- Job: carry foam chemicals or hydraulic oil over the forearm of a pouring robot, between a supply hose and the hose to the mixing head.
- Datum: the level pipe axis, x forward, z up, with zero midway between two clamps.
- Clamps: 12 mm bore, each 30 mm long, centred at x = −105 and +105. Ten pipes lie side by side, 32 mm apart. Alternate pipes are set 12.5 mm forward or back for spanner room, and all ten must be alike.
- Rear hose: joins at x = −224, z = 80, pointing back and 50° up.
- Front hose: joins at x = 194, z = 51, pointing forward and 55° up.
- Both fittings are cutting-ring type for 12 mm pipe; the nut covers the last 14 mm.
- 200 bar inside, with at least 8 mm clear bore.
- Splashes and foam residue outside.
- 15,000 a year.

The clamps and fittings fix the outside at 12 mm, so the wall is the first choice. At 1.5 mm the bore is 9 mm, above the 8 mm asked. At 200 bar the stress at the bore is 20 × (6² + 4.5²) / (6² − 4.5²) = 71 MPa, under a third of the 235 MPa yield of S235.

The pipe is bent cold from hydraulic tube, with two bends in one plane, and zinc-plated against the splashes. Bending leaves no joint between the two fittings.

The clamps limit the bend radius. With the pipe set either way, they need it straight from −132.5 to +132.5 mm. A 48 mm radius, four times the diameter, leaves it straight from −134 to +133.5 mm. Above 50 mm, the front bend would run into its clamp.

Beyond the bends, 83 mm stays straight at the rear and 37 mm at the front, enough for the 14 mm under each nut. The cut length is about 475 mm.

The model, in build123d:

```python
"""Feed pipe. The point midway between the clamps, zero in the brief, is at x = 501.5 here."""

from math import cos, radians, sin
from build123d import *

X = Vector(1, 0, 0)
Y = Vector(0, 1, 0)
CUT = Mode.SUBTRACT
PIPE_D = 12
PIPE_WALL = 1.5
PIPE_BEND = 48
PIPE_RUN, PIPE_FRONT, PIPE_REAR = (345, 660), (55, 62), (50, 105)  # corners; angle and length of each raised end


def pipe_end(x, way, angle, length):
    heading = Vector(way * cos(radians(angle)), 0, sin(radians(angle)))
    return Plane(X * x + heading * length, x_dir=Y, z_dir=heading)


PIPE_ENDS = [pipe_end(PIPE_RUN[0], -1, *PIPE_REAR), pipe_end(PIPE_RUN[1], 1, *PIPE_FRONT)]

with BuildPart() as part:
    with BuildLine():
        FilletPolyline(PIPE_ENDS[0].origin, X * PIPE_RUN[0], X * PIPE_RUN[1], PIPE_ENDS[1].origin, radius=PIPE_BEND)
    with BuildSketch(PIPE_ENDS[0]):
        Circle(PIPE_D / 2)
        Circle(PIPE_D / 2 - PIPE_WALL, mode=CUT)
    sweep()

result = part.part
```
